The welded steel frame under a laboratory robot is 1.87 m wide, and its long top rails need a prop near the middle, one at the front and one at the rear. Each prop stands on a sill and meets the rail 648 mm above it; sill and rail are both 40 mm deep front to back, with 4 mm walls, and the prop's faces must lie flush with theirs. Floor plates and rear panes leave a slot 44 mm wide for it. As an upper bound, let the two props alone carry the full 600 kg machine, 2,943 N each. The cabinet stands indoors at 15 to 30 °C, and 300 props are needed a year.

This is a strut between two welded joints, so I use a plain length of square steel tube, sawn square at 648 mm and powder coated with the frame. The 40 mm width lies flush with sill and rail and leaves 2 mm on each side in the 44 mm slot, enough for the floor plates to slide past.

Strength doesn't decide the wall. The section has about 535 mm², so 2,943 / 535 = 5.5 MPa even if the corner posts carried nothing. I take 4 mm because sill and rail have it too: both sides of each weld then heat alike, and no thin edge burns away.

It has no holes, and both ends are the same, so one saw setting makes the front and the rear post and neither can be welded in the wrong way round.

The model, in CadQuery:

```python
"""Centre post."""

import cadquery as cq

SKIN = 2
CABINET_BOTTOM = 30
TUBE, TUBE_WALL, SILL_HIGH = 40, 4, 80
FRAME_BOTTOM = CABINET_BOTTOM + SKIN
FRAME_TOP = 800
SILL_TOP = FRAME_BOTTOM + SILL_HIGH


def tube(wide, high, long, wall=TUBE_WALL):
    outside = cq.Workplane("XY").rect(wide, high).extrude(long).edges("|Z").fillet(2 * wall)
    inside = cq.Workplane("XY").rect(wide - 2 * wall, high - 2 * wall).extrude(long).edges("|Z").fillet(wall)
    return outside.cut(inside)


long = FRAME_TOP - TUBE - SILL_TOP

result = tube(TUBE, TUBE, long)
```
